This shaft carries the sley of an air-jet loom and rocks it through 25°, 771 times a minute. Take x from the loom's middle; both halves are alike.

- Plain middle bearing: bore 70.1, 50 wide, at x 0.
- Four swords, which carry the sley: clamped bores of 70, 60 wide, at x ±320 and ±800.
- Lip seals for 50 at x 1,138 to 1,146, ball bearings 50 x 90 x 20 at 1,147 to 1,167, then press-on spacers up to 1,187.
- Rocker arms: hubs from x 1,194 to 1,250, bored 1:10 from 49.6 at the inner mouth. An M16 bolt with a washer draws each one on. A key 14 x 9 x 40 sets its angle.

Beat-up spreads 3 kN along the shaft. Each arm drives with an estimated 780 N m, reversing. The ends run in oil, the middle in lint and damp air. Build rate: 400 a year.

Bending decides how this shaft is carried. On its end bearings alone a bar of 70 would bow about 2 mm under 3 kN. The middle bearing halves the span: 1,500 x 1,157³ / (185 x 210,000 x 1.18 million) = 0.05 mm.

So it is a plain bar of C45, 2,496 long, turned between centres and ground. The 70 runs without a step between x ±1,130, so the swords can be threaded on from the ends. Outside that it drops to 50.015, a press fit for the ball bearings.

Each end tapers 1:10 to match its arm. A key alone would be hammered loose by a torque that reverses at each stroke, so the taper carries it. At its mouth the shear is 16 x 780,000 / (π x 49.6³) = 33 MPa. The shaft stops 2 inside the hub's outer face, so the washer always pulls on the arm and not on the shaft.

Both key seats lie in one line, which sets the two arms alike. The M16 threads have holes 40 deep. Blackening gives light protection.

The model, in FreeCAD:

```python
"""Rocking shaft."""

import FreeCAD as App
import Part
from FreeCAD import Vector

SIDES = (-1, 1)
INNER = 1150
SEAT = 0.015
END_PLATE_T = 20
TUBE_END = INNER - END_PLATE_T
JOURNAL_D = 50
ROCK_D = 70
CRANK_PLANE = 72
ROCKER_KEYS = [s * (INNER + CRANK_PLANE) for s in SIDES]
ROCKER_HUB = 28
ROCKER_TAPER, ROCKER_DRAW = (49.6, 0.1), 2  # at the hub's mouth, 1 in 10; the shaft ends this far inside the hub
KEYS = {25: (8, 7, 4, 3.3, 40), 30: (8, 7, 4, 3.3, 40), 35: (10, 8, 5, 3.3, 50), 38: (10, 8, 5, 3.3, 50), 50: (14, 9, 5.5, 3.8, 40)}


def turned(profile):
    """Revolves a profile of (place along the axis, radius)."""
    points = [Vector(x, r, 0) for x, r in profile]
    face = Part.Face(Part.makePolygon(points + points[:1]))
    return face.revolve(Vector(0, 0, 0), Vector(1, 0, 0), 360)


def key_seats(diameter, places):
    width, height, depth, _, key = KEYS[diameter]
    z, r = diameter / 2 - depth, width / 2
    seats = []
    for x in places:
        x0, x1 = x - key / 2 + r, x + key / 2 - r
        slot = Part.Wire([
            Part.LineSegment(Vector(x0, -r, z), Vector(x1, -r, z)).toShape(),
            Part.Arc(Vector(x1, -r, z), Vector(x1 + r, 0, z), Vector(x1, r, z)).toShape(),
            Part.LineSegment(Vector(x1, r, z), Vector(x0, r, z)).toShape(),
            Part.Arc(Vector(x0, r, z), Vector(x0 - r, 0, z), Vector(x0, -r, z)).toShape(),
        ])
        seats.append(Part.Face(slot).extrude(Vector(0, 0, 2 * height)))
    return seats


def taper_radius(depth):
    """Of the rocker's seat, that far into its hub."""
    return (ROCKER_TAPER[0] - ROCKER_TAPER[1] * depth) / 2


mouth, length = INNER + CRANK_PLANE - ROCKER_HUB, 2 * ROCKER_HUB - ROCKER_DRAW
end, seat = mouth + length, (JOURNAL_D + SEAT) / 2
half = [(TUBE_END, ROCK_D / 2), (TUBE_END, seat), (mouth - (2 * seat - ROCKER_TAPER[0]) / ROCKER_TAPER[1], seat), (end, taper_radius(length)), (end, 0)]  # shaft seat 6210

part = turned([(s * x, r) for s in SIDES for x, r in half[::s]])
for key_seat in key_seats(JOURNAL_D, ROCKER_KEYS):
    part = part.cut(key_seat)
for s in SIDES:
    part = part.cut(Part.makeCylinder(16 / 2, 40, Vector(s * end, 0, 0), Vector(-s, 0, 0)))

result = part
Part.show(result)
```
